This part closes the battery bay in a toy robot's back. Children must not be able to open it without a tool, and its screws must not come loose from it when it is off. Take the centre of the bay's opening, on its flat rim, as the datum. The opening is 88.8 mm wide and 56.5 mm high, in a rim of 92.8 by 60.5 mm. Six AA cells stand upright in it at 14.8 mm pitch, their sides about 0.3 mm under the rim, with contact plates within 0.8 mm of the upper and lower walls. Two M3 threads lie 26 mm to either side and 33.25 mm below the datum, each under a 5.6 mm well, 4.5 mm deep. At the top edge, 30.25 mm up, a keeper leaves a slot 42.4 mm wide, 2.9 mm deep and 1.4 mm high above the rim. We need 100,000 a year.

Two screws hold the lower edge, so the upper one needs only a hook. A tongue 42 mm wide, 1.3 mm thick and 2.6 mm long slides under the keeper before the screws go in.

The plate is moulded ABS, 2.4 mm thick, with two ears at the bottom for the screws. Each 3.3 mm hole has a 6 mm counterbore, 0.8 mm deep, which leaves 1.6 mm under the head. A 5.2 mm washer on the thread cannot pass the hole, so the screw stays with the door.

Five ribs, 2.5 mm deep, stiffen the plate and hang in the gaps between the cells without touching them. They stop 2.8 mm shorter at the lower end, since the door starts that much lower while its tongue is still outside the keeper. Without that, the ribs would hit the lower wall.

The part in build123d (millimetres):

```python
"""Battery door. The centre of the bay's opening, on its rim, is at x = 0, y = 269, z = 0; y is up and z points out of the bay."""

import math
from build123d import *

DRAFT = 1
CELL_L = 50.3
CELL_PITCH = 14.8
CONTACT_T = 0.8
SPRING_L = 3.6
DIMPLE = 1
BAY_L, BAY_DEEP = CELL_L + 2 * CONTACT_T + SPRING_L + DIMPLE, 14.7
BAY = {6: (269, 15), 3: (0, 3)}  # cells: the bay's middle and its floor; this door's bay has 6
DOOR_T, DOOR_GRIP, DOOR_END, DOOR_TONGUE = 2.4, 1.6, BAY_L / 2 + 2, (21, 2.6, 1.3)  # the tongue of the robot's door: half its width, its length and thickness
DOOR_SCREWS = {6: [(-26, -1), (26, -1)], 3: [(0, -1), (0, 1)]}  # x, and which end of the bay
DOOR_SCREW = (3, 10)


def tan(angle):
    return math.tan(math.radians(angle))


def rect(x0, y0, x1, y1, r=0):
    return [(x0, y0, r), (x1, y0, r), (x1, y1, r), (x0, y1, r)]


def outline(points, z=0, inset=0):
    """A closed wire through corners (x, y) or (x, y, radius), drawn in by inset. One corner alone is a circle."""
    if len(points) == 1:
        return Wire.make_circle(points[0][2] - inset, Plane((*points[0][:2], z)))
    if sum(a[0] * b[1] - a[1] * b[0] for a, b in zip(points, [*points[1:], points[0]])) < 0:
        points = points[::-1]
    spots, bends = [Vector(p[0], p[1], z) for p in points], []
    for k, (corner, here) in enumerate(zip(points, spots)):
        come, go = (here - spots[k - 1]).normalized(), (spots[(k + 1) % len(spots)] - here).normalized()
        turn = math.atan2(come.cross(go).Z, come.dot(go))
        inward = Vector(-come.Y - go.Y, come.X + go.X).normalized()
        here += inward * (inset / math.cos(turn / 2))
        if len(corner) < 3 or not corner[2]:
            bends.append([here])
            continue
        r = max(corner[2] - math.copysign(1, turn) * inset, 0.15)
        reach = r * math.tan(abs(turn) / 2)
        bends.append([here - come * reach, here + inward * math.copysign(r / math.cos(turn / 2) - r, turn), here + go * reach])
    edges = []
    for bend, after in zip(bends, [*bends[1:], bends[0]]):
        edges += [Edge.make_three_point_arc(*bend)] if len(bend) > 1 else []
        edges.append(Edge.make_line(bend[-1], after[0]))
    return Wire(edges)


def pad(points, wide, narrow, draft=DRAFT, inset=0, bevel=0, true_at=None):
    """An outline extruded from z = wide to z = narrow with draft; bevel (or its width and height) chamfers the narrow end."""
    way, true_at = math.copysign(1, narrow - wide), wide if true_at is None else true_at
    across, high = bevel if isinstance(bevel, tuple) else (bevel, bevel)
    levels = [(wide, 0), (narrow - way * high, 0), (narrow, across)] if bevel else [(wide, 0), (narrow, 0)]
    return Solid.make_loft([outline(points, z, inset + more + way * (z - true_at) * tan(draft)) for z, more in levels], ruled=True)


def door_screws(cells):
    y, floor = BAY[cells]
    return [(x, y + end * (DOOR_END + 3), floor + BAY_DEEP) for x, end in DOOR_SCREWS[cells]]


def cell_x(cells, k):
    return ((cells - 1) / 2 - k) * CELL_PITCH


def door_outline(cells):
    """The bay's rim, with an ear for each screw."""
    (y, _), half = BAY[cells], cells * CELL_PITCH / 2 + 2
    ear = lambda x, end: [(x + end * u, y + end * (DOOR_END + v), r) for u, v, r in ((8.5, 0, 0), (3.6, 7.6, 2.5), (-3.6, 7.6, 2.5), (-8.5, 0, 0))]
    edge = lambda end: [(end * half, y + end * DOOR_END, 2), *(corner for x, at in DOOR_SCREWS[cells] if at == end for corner in ear(x, end)),
                        (-end * half, y + end * DOOR_END, 2)]
    return edge(-1) + edge(1)


cells = 6
tongue = True

(y, _), (wide, long, thick), reach = BAY[cells], DOOR_TONGUE, BAY_L / 2 - 1.2
with BuildPart() as piece:
    add(pad(door_outline(cells), 0, DOOR_T, bevel=0.6))
    add([pad(rect(cell_x(cells, k - 0.5) - 0.6, y - reach + (long + 0.2) * tongue, cell_x(cells, k - 0.5) + 0.6, y + reach), 0.5, -2.5) for k in range(1, cells)])
    if tongue:
        add(pad(rect(-wide, y + DOOR_END - 2, wide, y + DOOR_END + long, 1), 0, thick, bevel=0.4))
    with Locations(*[(x, v, DOOR_T) for x, v, _ in door_screws(cells)]):
        CounterBoreHole(DOOR_SCREW[0] / 2 + 0.15, 3, DOOR_T - DOOR_GRIP)

result = piece.part
```
